The hook shaft of a dough mixer turns at 244 rpm and also drives a second shaft, 153.5 mm away, through an 06B-1 roller chain (9.525 mm pitch, plates 8.2 mm high). That shaft has a 59-tooth sprocket and should turn at 73 to 76 rpm. We need the driving sprocket. It sits on the 25 mm shaft end between another hub and the end washer, a space of exactly 20 mm, and the chain's centre line lies 2.65 mm below the washer. An 8 mm key stands 3 mm proud of the shaft. The chain pulls with up to 400 N, and the pull swings with every turn of the hook. Greased, in a closed head. One per machine, 2,000 a year.

Eighteen teeth give 244 × 18 / 59 = 74.4 rpm; 17 or 19 would fall outside the range.

The teeth are 5.3 mm wide and lie flush with the washer's end, which puts the chain on its line. The rest of the 20 mm is hub, 42 mm across. The chain's plates come in to 46.6 mm across, so they clear the hub by about 2 mm, and 5 mm of steel remains over the keyway.

The swinging pull wears the teeth, so the material is C45 and the teeth are hardened. The tips are 59 mm across and eased on both sides to lead the chain on.

It is turned from bar, the teeth are milled, the keyway is broached right through and the bore is ground. Some 60% of the bar goes to chips, but at this size that is only about 0.3 kg apiece, and a forging would need its own die.

The part in FreeCAD (millimetres):

```python
"""Hook sprocket, drawn upside down: z = 0 is the end against the washer, and the hub points up."""

import math
import FreeCAD as App
import Part
from FreeCAD import Vector

STACK_L = 45
SHAFT_D = 25
KEY_W = 8
KEY_PROUD = 3.3
CHAIN_PITCH = 9.525
ROLLER_D = 6.35
TOOTH_W = 5.3
HOOK_TEETH = 18
HUB_D = 42
HUB_L = 25
SHORT_HUB_L = STACK_L - HUB_L


def tan(degrees):
    return math.tan(math.radians(degrees))


def sin(degrees):
    return math.sin(math.radians(degrees))


def cos(degrees):
    return math.cos(math.radians(degrees))


def pitch_radius(teeth):
    return CHAIN_PITCH / 2 / sin(180 / teeth)


def tip_radius(teeth):
    return round(CHAIN_PITCH * (0.5 + 1 / tan(180 / teeth))) / 2


def tooth_gap(teeth):
    """One gap to ISO 606, about its roller's centre and open toward +x: flank, seat, flank."""
    seat, flank, half = 0.505 * ROLLER_D + 0.06, 0.12 * ROLLER_D * (teeth + 2), 65 - 45 / teeth
    sweep = math.degrees(0.7 * CHAIN_PITCH / flank)

    def flank_point(turn, side):
        x = flank * cos(half - turn) - (seat + flank) * cos(half)
        y = (seat + flank) * sin(half) - flank * sin(half - turn)
        return Vector(x, side * y, 0)

    outline = Part.Wire([
        Part.Arc(flank_point(sweep, 1), flank_point(sweep / 2, 1), flank_point(0, 1)).toShape(),
        Part.Arc(flank_point(0, 1), Vector(-seat, 0, 0), flank_point(0, -1)).toShape(),
        Part.Arc(flank_point(0, -1), flank_point(sweep / 2, -1), flank_point(sweep, -1)).toShape(),
        Part.LineSegment(flank_point(sweep, -1), flank_point(sweep, 1)).toShape(),
    ])
    gap = Part.Face(outline).extrude(Vector(0, 0, TOOTH_W))
    return gap.translated(Vector(pitch_radius(teeth), 0, 0))


bore = SHAFT_D / 2
hub = HUB_D / 2
tip = tip_radius(HOOK_TEETH)

# The blank's profile round the teeth, which are eased on both sides.
outline = Part.makePolygon([
    Vector(hub, 0, TOOTH_W + 2),
    Vector(hub, 0, SHORT_HUB_L - 0.5),
    Vector(hub - 0.5, 0, SHORT_HUB_L),
    Vector(bore + 0.8, 0, SHORT_HUB_L),
    Vector(bore, 0, SHORT_HUB_L - 0.8),
    Vector(bore, 0, 0.8),
    Vector(bore + 0.8, 0, 0),
    Vector(tip - 4, 0, 0),
    Vector(tip, 0, 0.8),
    Vector(tip, 0, TOOTH_W - 0.8),
    Vector(tip - 4, 0, TOOTH_W),
    Vector(hub + 2, 0, TOOTH_W),
])
hub_fillet = Part.Arc(
    Vector(hub + 2, 0, TOOTH_W),
    Vector(hub + 2 - 2 * cos(45), 0, TOOTH_W + 2 - 2 * sin(45)),
    Vector(hub, 0, TOOTH_W + 2),
).toShape()
profile = Part.Face(Part.Wire(outline.Edges + [hub_fillet]))
result = profile.revolve(Vector(0, 0, 0), Vector(0, 0, 1), 360)

gap = tooth_gap(HOOK_TEETH)
for i in range(HOOK_TEETH):
    result = result.cut(gap.rotated(Vector(0, 0, 0), Vector(0, 0, 1), i * 360 / HOOK_TEETH))

keyway = Part.makeBox(bore + KEY_PROUD, KEY_W, 200, Vector(0, -KEY_W / 2, -100))
result = result.cut(keyway)
Part.show(result)
```
